This hub joins a gearmotor's shaft to the toothed wheel of a small tracked robot and must pass 1.45 N m at peak, with 33 N across the wheel. Measured inward from the wheel's inner face, a 25 x 37 x 7 ball bearing occupies 1.5 to 8.5 mm, and the 6 mm shaft ends at 15.2 mm, with a flat, 5.5 across, on its last 12 mm; the wheel is a 6 mm disc with a 10.2 mm bore and four M3 holes on a 20 mm circle. The hub turns inside a 34 mm bore, past four screw heads that leave a 20.3 mm circle free and end 27.3 mm from the wheel, the gearbox's pilot begins 31.5 mm from the wheel, and a key can reach the hub only 22 mm from the wheel; 100 a year, dry indoor use.

Everything here is round and shares one axis, so I turn it from 6061 bar and drill the four flange holes and the one cross hole afterwards.

A 10 mm pilot, 4 mm long, centres the disc. The flange behind it is 27 mm across and 8.5 thick, with four M3 threads. At peak torque each screw carries 1.45 / 0.010 / 4 = 36 N. The flange steps down to a 25.01 mm journal for a light press in the bearing's inner ring, and the step is the ring's stop. The tight spot is the 1 mm of metal between threads and journal.

The neck is 16 mm across, which clears the screw heads by 2 mm and gives an M4 set screw 5 mm of wall. The hub is 29 mm long behind the wheel, so it covers 13.8 mm of shaft and stops 2.5 mm short of the gearbox's pilot. The set screw sits at 22 mm, over the flat and where the key reaches.

The model, in build123d:

```python
"""Drive hub."""

from build123d import *

WHEEL_PCD = 20
WHEEL_SCREWS = 4
HUB_FLANGE_D, HUB_FLANGE_T, HUB_NECK_D, HUB_CHAMFER = 27, 8.5, 16, 0.5
DRIVE_HUB_L = 29
HUB_PILOT_D = 10
HUB_PILOT_L = 4
SET_SCREW_Z = -22
SET_SCREW_TURN = 45
BEARING_BORE = 25
BEARING_W = 7
BEARING_TIGHT = 0.01
SHAFT_D = 6


def half_section(points):
    """A turned piece's half section in the XZ plane, from (radius, z)."""
    with BuildSketch(Plane.XZ) as sketch:
        with BuildLine():
            Polyline(*points, close=True)
        make_face()
    return sketch.sketch


def hub_outside(length, journal=None):
    """(radius, z) of a hub, from the end of its neck to the wheel's seat on z = 0; a bearing's journal is turned on its flange."""
    neck, flange, c = HUB_NECK_D / 2, HUB_FLANGE_D / 2, HUB_CHAMFER
    rim, shoulder = journal / 2 if journal else flange, BEARING_W - HUB_FLANGE_T
    return [(neck - c, -length), (neck, c - length), (neck, -HUB_FLANGE_T), (rim - c, -HUB_FLANGE_T), (rim, c - HUB_FLANGE_T),
            *([(rim, shoulder), (flange, shoulder)] if journal else []), (flange, -c), (flange - c, 0)]


bore, pilot, c = SHAFT_D / 2, HUB_PILOT_D / 2, HUB_CHAMFER
with BuildPart() as hub:
    revolve(half_section([(bore, c - DRIVE_HUB_L), (bore + c, -DRIVE_HUB_L), *hub_outside(DRIVE_HUB_L, BEARING_BORE + BEARING_TIGHT),
                          (pilot, 0), (pilot, HUB_PILOT_L - c), (pilot - c, HUB_PILOT_L), (bore, HUB_PILOT_L)]), Axis.Z)
    with PolarLocations(WHEEL_PCD / 2, WHEEL_SCREWS):
        Hole(3 / 2, HUB_FLANGE_T)
    with BuildSketch(Plane.YZ.rotated((0, 0, SET_SCREW_TURN))):  # M4 set screw on the shaft's flat
        with Locations((0, SET_SCREW_Z)):
            Circle(4 / 2)
    extrude(amount=HUB_NECK_D, mode=Mode.SUBTRACT)

result = hub.part
```
